- Protects the spinning laser scanner on top of a floor robot.
- Datum: the scanner's axis, on the top face of the collar around it.
- The collar reaches out to a radius of 36.5 mm and is 4.7 mm thick. It has three 2.6 mm through holes at a radius of 32.8 mm, 120° apart, reached from below, for ST2.2 × 9.5 tapping screws.
- Scanner head: radius 28.6 mm, top at 13.7 mm.
- Its laser and lens look out all round between heights of 2.7 and 9.7 mm. As little as possible may stand in the way.
- Nothing above 20 mm, so that the robot still fits under furniture.
- When the robot noses under a low edge, its wheels push with up to 29 N.
- Visible part, indoor use; 60,000 a year.

The scanner must see all round, so the cap is a shallow lid on three posts. Its roof is 2 mm thick, with its underside 2 mm above the spinning head. The edge turns down 6 mm but ends 2 mm above the laser's window. The top is at 17.7 mm.

The posts stand over the collar's holes and are 4.2 mm thick at the foot. Each hides about 7.5°, so the scanner loses 6 % of its view. Thinner posts would hide less but leave little around the screw's pilot hole, 15.5 mm deep in each post.

A 29 N push puts about 10 N on each post. Even if the feet only hinge, 10 × 11.7 / 7.0 gives 17 MPa, which PC-ABS takes. Roof, edge and posts draw in one direction from a two-plate mould. The top edge is rounded by 1.2 mm.

For the screws, holes 7 mm deep would do. But above them the posts would be solid and up to 4.5 mm thick, behind a roof and edge of 2 mm, and sink marks would show on the outside. So the holes go 15.5 mm deep, which leaves at most 1.5 mm of post round them and 2.2 mm of roof over them. The pins that core them are slender, 1.5 to 1.8 mm thick, so each is a separate insert that can be replaced.

The model, in build123d:

```python
"""Turret cap, in the robot's frame: z = 0 is the floor, the scanner's axis stands at x = 0, y = -38, and the collar's top face lies at z = 80.3."""

import math
from build123d import *

DRAFT = 0.5
WALL = 2.0
SMALL = dict(d=2.2, length=6.5, head=4.2, high=1.8, pilot=1.75, clear=2.6, boss=2.3)  # ST2.2 to ISO 7049; the cap's own screws are 9.5 long


def polar(at, reach, angle):
    return at[0] + reach * math.cos(math.radians(angle)), at[1] + reach * math.sin(math.radians(angle))


ROBOT_H = 98
LIDAR = (0, -38)
CAP_R, CAP_H, POST_R, POST_D = 35.5, 6, 32.8, 4.2
POSTS = [polar(LIDAR, POST_R, -110 + 120 * k) for k in range(3)]
COLLAR_TOP = 80.3


def disc(r, at=(0, 0)):
    return Face(Wire.make_circle(r, Plane((*at, 0))))


def outline(points, grow=0.0):
    """A polygon through (x, y) or (x, y, corner radius), grown all round."""
    corners = [(Vector(*p[:2]), p[2] if len(p) > 2 else 0) for p in points]
    if sum(a.cross(b).Z for (a, _), (b, _) in zip(corners, corners[1:] + corners[:1])) < 0:
        corners.reverse()
    runs = []
    for k, (p, r) in enumerate(corners):
        a, b = (p - corners[k - 1][0]).normalized(), (corners[(k + 1) % len(corners)][0] - p).normalized()
        turn = math.atan2(a.cross(b).Z, a.dot(b))
        out = Vector(a.Y + b.Y, -a.X - b.X).normalized()
        p += out * (grow / math.cos(turn / 2))
        r = max(r + grow * math.copysign(1, turn), 0.4) if r else 0
        leg, rise = r * math.tan(abs(turn) / 2), r * (1 / math.cos(turn / 2) - 1)
        runs.append((p - a * leg, p - out * math.copysign(rise, turn), p + b * leg, r))
    edges = []
    for (start, middle, end, r), following in zip(runs, runs[1:] + runs[:1]):
        if r:
            edges.append(Edge.make_three_point_arc(start, middle, end))
        if (following[0] - end).length > 1e-6:
            edges.append(Edge.make_line(end, following[0]))
    return Face(Wire(edges))


def rect(x0, x1, y0, y1, r=0, grow=0.0):
    return outline([(x0, y0, r), (x1, y0, r), (x1, y1, r), (x0, y1, r)], grow)


def tile(w, h, at=(0, 0), r=0, turn=0):
    return Pos(*at) * Rot(0, 0, turn) * rect(-w / 2, w / 2, -h / 2, h / 2, r)


ACROSS = {"z": (Plane.XY, 1), "x": (Plane.YZ, 1), "y": (Plane.XZ, -1)}  # outlines are (x, y), (y, z) and (x, z)


def creases(solid, where, inside=True, least=1):
    """The sharp inside or outside corners, from the least length on, whose middle lies where that says."""
    sides, found = {}, []
    for face in solid.faces():
        for edge in face.edges():
            sides.setdefault(edge, []).append(face)
    for edge, faces in sides.items():
        if edge.length > least and where(at := edge @ 0.5):
            a, b = faces[0].normal_at(at), faces[-1].normal_at(at)
            if a.dot(b) < 0.85 and solid.solid().is_inside(at + (a - b) * 0.02) == inside:
                found.append(edge)
    return found


def level(z):
    return lambda p: abs(p.Z - z) < 0.01


def rounded(solid, r, where, inside=False):
    return solid.solid().fillet(r, creases(solid, where, inside, 0))


def flared(wall, plate, r):
    """A wall with the fillet that joins it to a plate."""
    return (rounded(wall + plate, r, lambda p: plate.distance_to(p) < 0.01, True) - plate + wall).solid()


def prisms(outlines, start, end, lean=DRAFT, axis="z", edge=0, root=None):
    """Outlines, drawn at start and extruded to end; the sides lean in on the way. edge: a radius round the end; root: the face that they rise from, and the fillet there."""
    plane, sign = ACROSS[axis]
    way, solids = Vector(0, 0, sign * (end - start)), []
    for face in [f for o in (outlines if isinstance(outlines, list) else [outlines]) for f in o.faces()]:
        solid = Solid.extrude(face, way)
        if lean:
            sides = [f for f in solid.faces() if f.bounding_box(optimal=False).size.Z > way.length / 2]
            solid = solid.draft(sides, Plane((0, 0, 0), z_dir=way), lean)
        if edge:
            solid = rounded(solid, edge, level(way.Z))
        if root:
            solid = flared(solid, Solid.extrude(tile(900, 900), (0, 0, sign * (root[0] - start))), root[1])
        solids.append(plane.location * Pos(0, 0, sign * start) * solid)
    return solids


def turned(points, at=(0, 0)):
    """An outline of (radius, height) turned about an upright axis."""
    return Pos(*at) * Solid.revolve(Plane.XZ * outline(points), 360, Axis.Z)


def pad(*words, **more):
    add(prisms(*words, **more))


def pocket(*words, **more):
    add(prisms(*words, **more), mode=Mode.SUBTRACT)


def taper(height, lean=DRAFT):
    return abs(height) * math.tan(math.radians(lean))


def posts(points, r, root, top, axis="z"):
    pad([disc(r + taper(top - root), p) for p in points], root, top, axis=axis)


def pilots(points, screw, mouth, floor, axis="z"):
    pocket([disc(screw["pilot"] / 2 + 0.03, p) for p in points], mouth, floor, axis=axis)


with BuildPart() as cap:
    add(turned([(0, ROBOT_H - WALL), (CAP_R - WALL - 0.1, ROBOT_H - WALL), (CAP_R - WALL, ROBOT_H - CAP_H), (CAP_R, ROBOT_H - CAP_H),
                (CAP_R - 0.1, ROBOT_H, 1.2), (0, ROBOT_H)], LIDAR))
    posts(POSTS, POST_D / 2, ROBOT_H - 1, COLLAR_TOP)
    pilots(POSTS, SMALL, COLLAR_TOP, COLLAR_TOP + 15.5)  # deeper than the screws need: they core out the posts, against sink marks

result = cap.part
```
